- Holds the upper edge of a fabric curtain that closes one side of a grape harvester's picking tunnel.
- Carried by the frame's top rail, a 100 mm square steel box. The curtain must hang in a plane 70 mm outside that rail's outer face, so that its hem drops inside a trough below.
- The curtain and its clamp strip take four M8 screws, 78 mm below the rail's top, at 0, 360, 720 and 1,070 mm along it. They are driven from outside; nobody can reach behind.
- Free length: from 85 mm ahead of the first screw to 1,128 mm behind it, between two hose plates.
- Load: under 50 N of fabric, plus canes dragging on it.
- Outdoors, juice and wash water.
- 300 a year.

The curtain's plane lies 70 mm outside the top rail, so a box section 70 mm deep bridges the distance by itself and needs no brackets. It is sawn from 70 × 40 × 4 S355 box, 1,175 mm long, which stays between the hose plates. It is welded along the top rail and powder-coated with the frame. Open ends would let juice and wash water into the bare inside, to drip from there into the trough. So each end has a 3 mm steel cap, 66 × 36 mm, welded on all round before the rail goes on the frame, while all four sides can be reached; the screw holes let the hot air out. At 1,181 mm the capped rail still stays between the hose plates, 12 mm from the front one and 20 mm from the rear one.

The screws come from outside into a closed section, so each hole is drilled 11 mm for a blind M8 rivet nut, with a closed end so that no water follows the thread into the capped box. Only the outer wall is pierced, at 70, 430, 790 and 1,140 mm from the box's sawn front end. The 4 mm wall gives the nuts something to grip. The load is trivial for this section; the offset and the nuts settle it.

CAD program (FreeCAD, mm):

```python
"""Curtain rail. It runs rearward along z from its sawn front end at z = 0, with the first screw at z = 70; +y points outward, and x is upright."""

import FreeCAD as App
import Part
from FreeCAD import Vector

RIVET_HOLE = {6: 9, 8: 11, 10: 13}  # thin walls take rivet nuts or weld nuts
T3 = 3.04  # stock sheet
LINE_X = 400
POST = 100
CURTAIN_Y = (-650, 525)
CURTAIN_X = 520
CURTAIN_SCREWS = (-580, -220, 140, 490)


def rod(d, start, way, length):
    return Part.makeCylinder(d / 2, length, start, way)


def rounded_box(width, height, r, z, length):
    box = Part.makeBox(width, height, length, Vector(-width / 2, -height / 2, z))
    return box.makeFillet(r, [e for e in box.Edges if e.BoundBox.ZLength > length / 2])


PLUS_Y = Vector(0, 1, 0)
w = 40
h = CURTAIN_X - LINE_X - POST / 2
wall = 4
length = CURTAIN_Y[1] - CURTAIN_Y[0]
holes = [(PLUS_Y, y - CURTAIN_Y[0], RIVET_HOLE[8]) for y in CURTAIN_SCREWS]

part = rounded_box(w, h, 2 * wall, 0, length)
part = part.cut(rounded_box(w - 2 * wall, h - 2 * wall, wall, 0, length))
for way, z, d in holes:
    part = part.cut(rod(d, Vector(0, 0, z), way, w + h))
for z in (-T3, length):  # welded caps keep juice and water out; they are set back by half the wall for the weld
    part = part.fuse(rounded_box(w - wall, h - wall, 1.5 * wall, z, T3))

result = part.removeSplitter()
Part.show(result)
```
